This plate ties a wafer robot's column to its base plate, in class 1 air. The base plate's top is z = 0 and the frame starts at z = 14 mm. (x, y) count from the column's axis, y rearward.

- Base: four M6 screws from below, 226 mm circle, at 45°.
- Spine: M6 threads at (±39.5, 112) and (±67, 103); 4 mm dowels at (±39.5, 101).
- Posts: M5 threads at (±125, ±7). Panel: M4 at (±38, −104.5).
- On top: M6 bumper studs at (±73, 46), M4 earth screws at (45, −85) and (−58, −108).
- Passing through: a 60 mm square motor, its corners chamfered 3.6 mm, at (0, 93.5), a 60 mm square fan at (46, 0), and a hose loop that needs 150 mm round the axis.

Covers of 131.85 mm inner radius surround it. A runaway lift loads the bumpers with 1,070 N thrust plus 180 N weight. 300 a year.

The frame's screws come from below, yet the base plate lies against that face. Their heads therefore sit in counterbores, which leave 5.5 mm of metal under the M6 heads, 6 mm under the M5 and 7.5 mm under the M4. Base screws, bumpers and earth screws get threads through all 14 mm. Each bumper brings 1,250 / 2 = 625 N, but presses it on the plate's face, so the thread only holds the bumper in place.

One opening serves everything that passes: a 150 mm circle with a square bay each for motor and fan. The motor has 1 mm on either side. Behind its bay a bridge at least 5 mm wide keeps the plate a closed ring.

The rim is 263.6 mm across, so the covers fit round it with 0.05 mm to spare.

It is milled from 6061-T6 plate, because 300 a year don't repay a mould and a casting would still need these holes. It is anodised black, with threads and earth points masked so that the earth lugs touch bare metal.

The model, in FreeCAD:

```python
"""Bottom plate."""

import math
import FreeCAD as App
import Part
from FreeCAD import Vector


def polar(radius, angles):
    return [(radius * math.cos(math.radians(a)), radius * math.sin(math.radians(a))) for a in angles]


def bolt_circle(diameter, count, start=0):
    return polar(diameter / 2, [start + k * 360 / count for k in range(count)])


def left_right(*points):
    return [(side * x, y) for side in (-1, 1) for x, y in points]


def both_sides(*points):
    return [(x, side * y) for side in (-1, 1) for x, y in points]


WIDE_SLIP = 0.1
DOWEL_PLAY = 0.05
LEAD_IN = 0.4
CLEARANCE = {2: 2.4, 3: 3.4, 4: 4.5, 5: 5.5, 6: 6.6}  # ISO 273 medium
COUNTERBORE = {3: 6.5, 4: 8, 5: 9.5, 6: 11}  # across
BASE_SCREWS = bolt_circle(226, 4, 45)
COLUMN_D = 266.7
COVER_T = 1.5
FRAME_R = COLUMN_D / 2 - COVER_T
BOTTOM_T, BOTTOM_OPENING = 14, 150
FRAME_PLATE_D = 2 * FRAME_R - WIDE_SLIP
GRIP = {4: 7.5, 5: 6, 6: 5.5}  # metal left under the heads of the frame's screws
FAN_W = 60
FAN_X = 46
POST_SCREWS = both_sides((125, 7))
SPINE_SCREWS, SPINE_DOWELS = left_right((39.5, 112), (67, 103)), left_right((39.5, 101))
BUMPERS = left_right((73, 46))
EARTH_POINTS = [(45, -85), (-58, -108)]
PANEL_Y = 110
PANEL_BACK = 11
PANEL_SCREWS = left_right((38, -PANEL_Y + PANEL_BACK / 2))
SCREW_Y = 93.5
SERVO_W = 60


def drill(points, diameter, depth):
    """Plain holes, and tapped ones at their major diameter."""
    return [Part.makeCylinder(diameter / 2, depth, Vector(x, y, 0)) for x, y in points]


def counterbore(points, thread, depth, sink):
    return drill(points, CLEARANCE[thread], depth) + drill(points, COUNTERBORE[thread], sink)


def span(x0, x1, y0, y1, height):
    return Part.makeBox(x1 - x0, y1 - y0, height, Vector(x0, y0, 0))


def frame_holes(thickness):
    holes = []
    for size, screws in ((6, SPINE_SCREWS), (5, left_right(*POST_SCREWS)), (4, PANEL_SCREWS)):
        holes += counterbore(screws, size, thickness, thickness - GRIP[size])
    return holes


plate = Part.makeCylinder(FRAME_PLATE_D / 2, BOTTOM_T)
plate = plate.makeChamfer(LEAD_IN, [e for e in plate.Edges if isinstance(e.Curve, Part.Circle)])

# room for the hose loop, the fan and the lift motor
opening = Part.makeCylinder(BOTTOM_OPENING / 2, BOTTOM_T)
opening = opening.multiFuse([
    span(0, FAN_X + FAN_W / 2 + 3, -FAN_W / 2 - 2, FAN_W / 2 + 2, BOTTOM_T),
    span(-SERVO_W / 2 - 1, SERVO_W / 2 + 1, 0, SCREW_Y + SERVO_W / 2 + 0.5, BOTTOM_T),
]).removeSplitter()
upright = [e for e in opening.Edges if abs(e.BoundBox.ZLength - BOTTOM_T) < 0.01]
opening = opening.makeFillet(6.5, upright)
plate = plate.cut(opening)

holes = frame_holes(BOTTOM_T)
holes += drill(BASE_SCREWS + BUMPERS, 6, BOTTOM_T)
holes += drill(EARTH_POINTS, 4, BOTTOM_T)
holes += drill(SPINE_DOWELS, 4 + DOWEL_PLAY, BOTTOM_T)
plate = plate.cut(holes)

result = plate.removeSplitter()
Part.show(result)
```
